A small planetary drive in a prosthetic hand works by rolling friction instead of teeth. Design its outer race, which doesn't turn.

- Inside it run three steel rollers, 7.92 mm in diameter and 3.9 mm wide, evenly spaced round a 1.44 mm sun shaft. Unloaded, they just touch a circle of 17.28 mm.
- Each roller must be pressed on the sun with about 100 N, without any adjustment.
- Reaction torque: 0.13 N m. The cover beside the race takes it in two opposite slots, 3.2 mm wide and 1.4 mm deep, which run outward at full width from a radius of 8.5 mm.
- Room: a 20 mm housing bore, with 4.2 mm between the cover's face and the next shoulder.
- The sun turns at up to 6,700 rpm, greased and enclosed.
- Quantity: 150 a year.

The race is its own spring. Its bore is ground to 17.21 mm, 0.07 mm under the rollers' circle, so each roller bends the wall outward by 0.035 mm. With an outside of 18.8 mm the wall is 0.8 mm thick, and that bend takes about 100 N a roller.

The wall sees 0.19 x 100 N x 9 mm = 170 N mm on a section modulus of 0.43 mm³, or about 400 MPa. Hardened 100Cr6 bears this, and the rolling contact too. The ring must be free to bend, so it floats with 0.6 mm to the housing all round and 0.05 mm at each end.

Two tabs, 3 mm wide and 1.2 mm long, stand in the cover's slots. At a radius of 9 mm each holds about 7 N.

The press depends on hundredths of a millimetre. So the ring is turned with stock left on, hardened to 60 HRC and ground inside and out.

The part in FreeCAD (millimetres):

```python
"""Friction ring. z runs along its axis; the cover's face lies at z = 3, the next shoulder at z = 7.2."""

import FreeCAD as App
import Part
from FreeCAD import Vector

COVER_THICK = 3
SUN_SHAFT_D = 1.44
ROLLER_D = 7.92
RACE_D = SUN_SHAFT_D + 2 * ROLLER_D
RACE_SPRUNG, RACE_OUTSIDE, RACE_PLAY = 0.07, 18.8, 0.05
RACE_TAB, RACE_TAB_LONG = 3, 1.2  # two tabs take its torque into the input cover
LOCK_FROM = 7.2


def block(x0, x1, y0, y1, z0, z1):
    return Part.makeBox(x1 - x0, y1 - y0, z1 - z0, Vector(x0, y0, z0))


def section(outside, bore, z0, z1, edge=0.3):
    """Half of a turned piece, cut along its axis."""
    ro, ri = outside / 2, bore / 2
    line = [
        (ro - edge, z0), (ro, z0 + edge), (ro, z1 - edge), (ro - edge, z1),
        (ri + edge, z1), (ri, z1 - edge), (ri, z0 + edge), (ri + edge, z0),
    ]
    points = [Vector(0, r, z) for r, z in line]
    return Part.Face(Part.makePolygon(points + points[:1]))


RACE_FROM, RACE_TO = COVER_THICK + RACE_PLAY, LOCK_FROM - RACE_PLAY

ring = section(RACE_OUTSIDE, RACE_D - RACE_SPRUNG, RACE_FROM - RACE_TAB_LONG, RACE_TO, 0.1)
ring = ring.revolve(Vector(0, 0, 0), Vector(0, 0, 1), 360)
for way in (-1, 1):
    ring = ring.cut(block(-10, 10, *sorted((way * RACE_TAB / 2, way * 10)), 0, RACE_FROM))

result = ring
Part.show(result)
```
